Three track wheels turn on stationary axles. This part holds the axles' inner ends under a steel shelf and must stop them rotating. The datum is the middle axle's centre; sizes in mm.

1. Axles at 0 and ±306 along the machine. Each ends in a 14 square, 3.5 long, beyond a 26 mm shoulder, and is clamped from the far side by an M8 bolt with a rigid washer or bracket.
2. The end axles adjust 44 inward and 10 outward. They enter from the ends with their wheels fitted; the middle one enters from below.
3. The shelf is 4 thick and 620 long, its underside 42 above the datum, with slots 24.4 x 4.4 at ±100.
4. Two tension lugs, 6 thick with tabs 24 high, are welded in at ±206, at axle height.
5. Track horns pass 47 below the datum.
6. Load: 606 N upward at any one axle. Mud and snow.
7. 600 a year.

A flat profile does everything here, so it is laser cut from 4 mm S235 and welded under the shelf, with two tabs to place it. The axle squares are 3.5 long, so in 4 mm plate they stop 0.5 short and the bolts pinch the plate itself.

Each axle gets an open fork 14.5 wide: 0.5 of play on the 14 square lets it slide but not turn. The end forks run in to 254.75, just past the square when it is drawn 44 inward. The mouths are rounded at 4 mm to guide the axles in.

The worst load is an end axle set fully out, 61 from the fork's root. The metal above the fork is 34.75 high, so 606 x 61 / 805 = 46 MPa, even without the shelf's help. The lower edge at 40 below the datum leaves 7 over the horns.

CAD program (FreeCAD, mm):

```python
"""Inner rail. About the middle axle. The idlers slide into its forks from the ends, the middle roller from below."""

import FreeCAD as App
import Part
from FreeCAD import Vector

SIDE_T = 4
TAB, TAB_PLAY = 24, 0.4  # tabs that locate the welded plates
AXLE_Z = 102
WHEELBASE = 612
SHELF_TOP, SHELF_L, RAIL_BOTTOM, RAIL_L, RAIL_NOSE = 148, 620, 62, 696, 72
SLOT_SLACK = 44
RAIL_TAB_Y = 100  # from the middle axle
LUG_Y = 206
LUG_T = 6
AXLE_SQUARE_R = 2
FORK_W = 14.5
SIDES = (1, -1)  # the two signs, along x or y


def block(x, y, width, height):
    """A plate centred on x, with its low side at y."""
    return Part.makeBox(width, height, SIDE_T, Vector(x - width / 2, y, 0))


def corners(shape, points):
    """The upright edges nearest to the points."""
    upright = [e for e in shape.Edges if abs(e.CenterOfMass.z - SIDE_T / 2) < 0.01]
    return [min(upright, key=lambda e: e.CenterOfMass.distanceToPoint(Vector(*p, SIDE_T / 2))) for p in points]


bottom, fork_root = RAIL_BOTTOM - AXLE_Z, WHEELBASE / 2 - SLOT_SLACK - FORK_W / 2

# long plate with round noses
nose_x, nose_y, top = (RAIL_L - RAIL_NOSE) / 2, bottom + RAIL_NOSE / 2, bottom + RAIL_NOSE
a, b = Vector(-nose_x, bottom, 0), Vector(nose_x, bottom, 0)
c, d = Vector(nose_x, top, 0), Vector(-nose_x, top, 0)
noses = Part.Wire([
    Part.LineSegment(a, b).toShape(),
    Part.Arc(b, Vector(RAIL_L / 2, nose_y, 0), c).toShape(),
    Part.LineSegment(c, d).toShape(),
    Part.Arc(d, Vector(-RAIL_L / 2, nose_y, 0), a).toShape(),
])
rail = Part.Face(noses).extrude(Vector(0, 0, SIDE_T))

shelf = block(0, bottom, SHELF_L, SHELF_TOP - SIDE_T - RAIL_BOTTOM)
tabs = [block(u * RAIL_TAB_Y, bottom, TAB, SHELF_TOP - RAIL_BOTTOM) for u in SIDES]
rail = rail.multiFuse([shelf, *tabs]).removeSplitter()

# forks
rail = rail.cut(block(0, 2 * bottom - FORK_W / 2, FORK_W, FORK_W - 2 * bottom))
for u in SIDES:
    rail = rail.cut(block(u * RAIL_L / 2, -FORK_W / 2, RAIL_L - 2 * fork_root, FORK_W))
rail = rail.removeSplitter()

roots = [*[(u * FORK_W / 2, FORK_W / 2) for u in SIDES], *[(u * fork_root, v * FORK_W / 2) for u in SIDES for v in SIDES]]
rail = rail.makeFillet(AXLE_SQUARE_R, corners(rail, roots))
mouths = [*[(u * FORK_W / 2, bottom) for u in SIDES], *[(u * RAIL_L / 2, v * FORK_W / 2) for u in SIDES for v in SIDES]]
rail = rail.makeFillet(SIDE_T, corners(rail, mouths))

for u in SIDES:
    rail = rail.cut(block(u * LUG_Y, -(TAB + TAB_PLAY) / 2, LUG_T + TAB_PLAY, TAB + TAB_PLAY))

result = rail
Part.show(result)
```
